Job: the lower member of a swing lamp's frame. It starts in the housing's lower pivot and props the arm near its outer end. Datum: the upright pivot axis at the housing's lower rim.

- The lower bush has a 12.9 mm bore and ends 7.2 mm up. A 1 mm shim lies on it and carries the pin. A cover closes the space at 19.5 mm.
- A 5 mm spring pin crosses the member at 10.7 mm, in the frame's plane, and acts as the swing stop with 6.7 N m.
- A collar (bore 13.2 mm) sits 1 to 11 mm below the rim. During assembly it must slide 21 mm further down.
- The arm is a 12.7 mm steel tube. Its axis crosses the pivot axis 161 mm up and rises 15°. A lock begins 319 mm along it.

Worst load at the pivot end: 160 N sideways at 3.4 mm up, and about 120 N upward on the pin. Dry rooms, 300 a year.

The pivot end must be upright and the outer end must lie along the arm, so one tube with two bends does it: 147° under the housing and 42° at the arm. It is 12.7 mm S355 tube, draw bent to a 25.4 mm radius.

The leg runs straight to 52 mm below the rim, so the collar can slide to 32 mm and still sit on straight tube. From there the brace climbs at 57° and lies against the arm for 76 mm, a long seam for TIG welding. It ends at 315 mm, short of the lock.

The lower bend is the most loaded place. 160 N × 76 mm + 120 N × 40 mm is about 17 N m, and a 1.6 mm wall gives 138 mm³, so 123 MPa. The stop's torque adds 24 MPa of shear in plain tube, and about four times that beside the pin's hole. The leg's top, at 19 mm, clears the cover by 0.5 mm.

The model, in FreeCAD:

```python
"""Brace. x = 0 lies 39 mm behind the pivot axis, and the arm reaches toward +x; z counts up from the housing's lower rim."""

from math import cos, radians, sin, tan
import FreeCAD as App
import Part
from FreeCAD import Vector

INCH = 25.4
AXIS_X = 39
PLATE_T = 4
BRACKET_T = 2
FLANGE_T = 1.2
SHIM_T = 1
FLOOR_Z = BRACKET_T + PLATE_T
PIN_D = 5
PIN_L = 35
PIN_Z = FLOOR_Z + FLANGE_T + SHIM_T + PIN_D / 2  # the pin lies on the lower shim, so the legs cannot spread
TUBE_D, BEND_R = INCH / 2, INCH
BRACE_WALL = 1.6
BRACE_BORE = TUBE_D - 2 * BRACE_WALL
LEG_IN = 19
ELBOW_Z = 161
RISE = 15
BRACE_DROP, BRACE_ANGLE, BRACE_RUN = 52, 57, 315


def along_arm(run, below=0):
    """(x, z) of a point on the arm's line, or on a parallel under it."""
    rise = radians(RISE)
    return AXIS_X + run * cos(rise) + below * sin(rise), ELBOW_Z + run * sin(rise) - below * cos(rise)


KNEE_Z = -BRACE_DROP - BEND_R * tan(radians(90 + BRACE_ANGLE) / 2)
LAP_RUN = ((ELBOW_Z - KNEE_Z) * cos(radians(BRACE_ANGLE)) - TUBE_D * cos(radians(BRACE_ANGLE - RISE))) / sin(radians(BRACE_ANGLE - RISE))
BRACE_LINE = [(AXIS_X, LEG_IN), (AXIS_X, KNEE_Z), along_arm(LAP_RUN, TUBE_D), along_arm(BRACE_RUN, TUBE_D)]


def bent(line, radius, d, bore=0):
    """Round tube or wire, bent along a centre line."""
    points = [Vector(x, 0, z) for x, z in line]
    edges = []
    start = points[0]
    for before, corner, after in zip(points, points[1:], points[2:]):
        u = (corner - before).normalize()
        v = (after - corner).normalize()
        half = u.getAngle(v) / 2
        setback = radius * tan(half)
        bend_in = corner - u * setback
        bend_out = corner + v * setback
        middle = corner + (v - u).normalize() * (radius / cos(half) - radius)
        edges.append(Part.LineSegment(start, bend_in).toShape())
        edges.append(Part.Arc(bend_in, middle, bend_out).toShape())
        start = bend_out
    edges.append(Part.LineSegment(start, points[-1]).toShape())
    path = Part.Wire(edges)

    def sweep(diameter):
        profile = Part.Wire([Part.makeCircle(diameter / 2, points[0], points[1] - points[0])])
        return path.makePipeShell([profile], True, False)

    stock = sweep(d)
    if bore:
        stock = stock.cut(sweep(bore))
    return stock


pin = Part.makeCylinder(PIN_D / 2, PIN_L, Vector(AXIS_X - PIN_L / 2, 0, PIN_Z), Vector(1, 0, 0))
brace = bent(BRACE_LINE, BEND_R, TUBE_D, BRACE_BORE).cut(pin)  # for the stop pin

result = brace
Part.show(result)
```
